A small hydraulic cylinder presses a measuring wheel on the stem, and its fixed end is held between two of these, standing on a steel deck 16 mm apart. The 12 mm pin lies level, 30 mm above the deck and 23 mm ahead of a wall. The cylinder's eye is 15 mm wide. Its barrel, 28 mm in diameter, begins 22 mm ahead of the pin and stays within a few degrees of level. The greatest force is 3.1 kN along the cylinder, shared by the pair. Bark and water collect on the deck. The yearly need is 140.

Each bracket carries 1.57 kN at 30 mm above its weld. That is 47 N m, and a foot 36 mm wide in 6 mm plate sees about 36 MPa. Pressure in the 12 mm hole is 22 MPa. Laser-cut S355 does it, and the holes of a pair are reamed in line after welding.

The outline tapers from the 36 mm foot to 26 mm at the top, 14 mm above the pin. The foot ends 5 mm short of the wall behind. At the barrel's level the front edge stays within about 17 mm of the pin, so the barrel, which is wider than the gap, does not touch it. The top corners have 10 mm radii. The piece has no bend or hand, so both are the same.

CAD program (FreeCAD, mm):

```python
"""Wheel bracket. The origin lies on the pin's axis and y points up, so the deck is at y = -30."""

import FreeCAD as App
import Part
from FreeCAD import Vector

SKIN = 6
SHELF_T = 20
BASE_Z = 150
DECK_Z = BASE_Z + SHELF_T
WHEEL_ANCHOR = (212, 200)
WHEEL_PIN = 12

drop = DECK_Z - WHEEL_ANCHOR[1]
outline = Part.makePolygon([
    Vector(-18, drop, 0),
    Vector(18, drop, 0),
    Vector(13, 14, 0),
    Vector(-13, 14, 0),
    Vector(-18, drop, 0),
])
part = Part.Face(outline).extrude(Vector(0, 0, SKIN))

# Round the two upright edges at the top
corners = [e for e in part.Edges if e.CenterOfMass.y > 0 and abs(e.CenterOfMass.z - SKIN / 2) < 0.001]
part = part.makeFillet(10, corners)

part = part.cut(Part.makeCylinder(WHEEL_PIN / 2, SKIN + 2, Vector(0, 0, -1)))

result = part
Part.show(result)
```
